Please design the carrier that joins a motor's magnet ring to its shaft in a camera gimbal drive.

All heights are from the drive's output face. The shaft is 20 mm in diameter. Two ball bearings, 20 x 32 x 7, sit on it at 6 to 13 and at 33 to 40. A nut above the upper one clamps the whole stack, so your part also sets the distance between the inner rings, which are 23.8 mm across. It must not touch the outer rings or seals.

The magnet ring has a 33 mm bore and must lie at 17 to 27. A fixed floor lies at 14, outside a 29 mm opening. The copper windings begin at 22.8 mm radius.

Peak torque is 0.65 N m, either way and without play. It works inside a dry housing. We need 60 a year.

The part has three jobs: spacer, seat and torque path. One turned piece of 6061-T6 does all three, and with bore and magnet seat cut in one chucking the air gap runs true.

It is 20 mm long, from bearing to bearing. Both ends are 23.4 mm across, so they press on the inner rings only.

The seat is 32.96 mm and the bore 20.04 mm, each 0.04 mm loose for retaining glue. Over the 20 mm bore the peak torque shears the glue with 650 / (10 x 1,257) = 0.05 MPa, so no key is needed.

A flange 36 mm across and 2 mm thick sets the magnet ring at 17. Its underside is at 15, 1 mm above the fixed floor, and its rim stays 4.8 mm inside the windings. A chamfer at the seat's free end leads the ring on.

CAD program (CadQuery, mm):

```python
"""Rotor hub."""

import cadquery as cq

ROTOR_HUB = [(10.32, 13), (11.7, 13), (11.7, 15), (18, 15), (18, 17), (16.48, 17), (16.48, 26.5), (15.98, 27), (11.7, 27), (11.7, 33), (10.32, 33), (10.02, 32.7), (10.02, 13.3)]

# (radius, height) points revolved about Z
result = cq.Workplane("XZ").polyline(ROTOR_HUB).close().revolve(360, (0, 0), (0, 1))
```
